Inside a servo, the output shaft must turn a potentiometer without any lost motion, since that would show up as a wandering arm. Design the small coupling between them.

Datum: the output shaft's lower end, on its axis. The shaft is steel and has a socket there, 5.0 mm across and 2.4 mm deep, with one flat 2.0 mm from the axis. The potentiometer's plastic shaft comes up from below, 3.0 mm across, with a flat 1.0 mm from the axis, and ends 2.3 mm inside. Both flats face the same way.

The coupling is fitted to the output shaft first. The pair is then lowered blind on to the potentiometer, and must come off again for service. The load is only the sensor's friction. 20,000 a year.

Lost motion goes only if both fits are tight, and a steel socket can't be tight on a sensor's plastic shaft without risk to it. A slightly yielding sleeve can, so this is a small PA6 moulding.

Outside it is 5.04 mm across, with its flat at 2.02 mm, a light press into the steel. Inside, the round is moulded 3.04 mm across and the flat lies 1.00 mm from the axis, since the steel squeezes the key by 0.04 mm across, and the bore of so thick a sleeve closes by about as much. Moulded at 3.0 mm and 0.98 mm, it would close to 2.96 mm with the flat at 0.96 mm. It would then grip the sensor's shaft all round, and couldn't be counted on to go on blind or to pull off by hand. Pressed in, the larger bore comes to 3.0 mm and 0.98 mm, which is 0.02 mm tight on the flat alone: enough to remove the play, yet it still pulls off by hand.

One flat on each surface means that the parts go together in one position only, so the sensor can't be fitted half a turn out.

For the blind assembly the lower mouth opens to 3.6 mm and tapers in over 0.5 mm. The upper end has a 0.3 mm taper outside to start it in the socket. Its length of 2.4 mm fills the socket.

The part in build123d (millimetres):

```python
"""Sensor key. One flat outside and one inside: it fits the output shaft and the potentiometer in one position only, and without backlash."""

from build123d import *

LEAD_IN = 0.3
KEY_D, KEY_FLAT, KEY_T, KEY_PRESS, KEY_GRIP = 5, 2, 2.4, 0.04, 0.02  # its flat, from the axis, lies toward +x
POT_SHAFT_D = 3
POT_FLAT = 1


def level(z):
    return Plane.XY.offset(z)


def flatted(d, flat, z=0):
    """A circle with one flat, that far from its centre toward +x."""
    with BuildSketch(level(z)) as outline:
        Circle(d / 2)
        with Locations((flat, 0)):
            Rectangle(d, d, align=(Align.MIN, Align.CENTER), mode=Mode.SUBTRACT)
    return outline.sketch


outer = KEY_D + KEY_PRESS, KEY_FLAT + KEY_PRESS / 2
with BuildPart() as key:
    extrude(flatted(*outer), KEY_T - LEAD_IN)
    extrude(flatted(*outer, KEY_T - LEAD_IN), LEAD_IN, taper=20)
    # The bore is moulded wider by the press, which closes it by about as much
    extrude(flatted(POT_SHAFT_D + KEY_PRESS, POT_FLAT - KEY_GRIP + KEY_PRESS / 2), KEY_T, mode=Mode.SUBTRACT)
    extrude(flatted(POT_SHAFT_D + 2 * LEAD_IN, POT_FLAT + LEAD_IN), 2 * LEAD_IN, taper=30, mode=Mode.SUBTRACT)

result = key.part
```
